Gas is shut off when a thin metal diaphragm is pressed onto this ring. It sits over a 4 mm passage in a steel pocket 8.4 mm across and 1.7 mm deep. Heights are from the pocket's floor. Above 1.7 mm a thin steel lip leans inward after fitting, from 8.4 mm diameter to 8.0 mm at 2.4 mm. The diaphragm is clamped at 3.0 mm on a 20 mm circle and pressed down by a button with a 50 mm crown radius. The ring carries 54 to 260 N and must seal over that whole range, at -10 to 65 °C, in dry chlorine, hydrogen or inert gas and in vacuum. 5,000 are used yearly.

At 54 N the contact must still seal, so the ring has a narrow crest in a material that yields to the metal: PCTFE, which stands dry chlorine. The crest is 6.2 mm in diameter and 0.35 mm wide, an area of 6.8 mm². That gives 8 MPa at the lightest load and 38 MPa at the heaviest.

The crest reaches 3.1 mm, 0.1 mm above the clamping plane, so the diaphragm meets it before it lies flat. It stands 0.3 mm above the ring's shoulder, which keeps contact on the crest alone.

The outside is 8.48 mm, a press fit of 0.08 mm, with a 0.2 mm lead-in. Above the pocket it tapers to 8.08 mm, so the steel lip can close over it. The 4.2 mm bore clears the passage. Crest, shoulder and fit are turned from rod in one chucking.

The part in CadQuery (millimetres):

```python
"""Seat."""

import cadquery as cq

BEAD_Z = 34
CHAMBER_Z = 32.7
LIP_H = 0.7
LIP_TUCK = 0.2
SEAT_D, SEAT_BORE, SEAT_H, SEAT_GRIP = 8.4, 4.2, 3.1, 0.08
CREST_D, CREST_W, CREST_H, SEAT_RISE = 6.2, 0.35, 0.3, 0.1  # 8 MPa on the crest at 54 N, 38 at 260 N
RIM_BREAK = 0.2
SEAT_Z = BEAD_Z + SEAT_RISE - SEAT_H
SEAT_SUNK = CHAMBER_Z - SEAT_Z


def half_section(*corners):
    """The section of a turned piece, from (diameter, height) corners."""
    return cq.Workplane("XZ").polyline([(d / 2, z) for d, z in corners]).close()


outside = SEAT_D + SEAT_GRIP
neck = outside - 2 * LIP_TUCK
seat = half_section(
    (SEAT_BORE, 0), (outside - 2 * RIM_BREAK, 0), (outside, RIM_BREAK),
    (outside, SEAT_SUNK), (neck, SEAT_SUNK + LIP_H),
    (neck, SEAT_H - CREST_H), (CREST_D + CREST_W, SEAT_H), (CREST_D - CREST_W, SEAT_H),
    (SEAT_BORE, SEAT_H - CREST_H),
).revolve(360, (0, 0, 0), (0, 1, 0))

result = seat
```
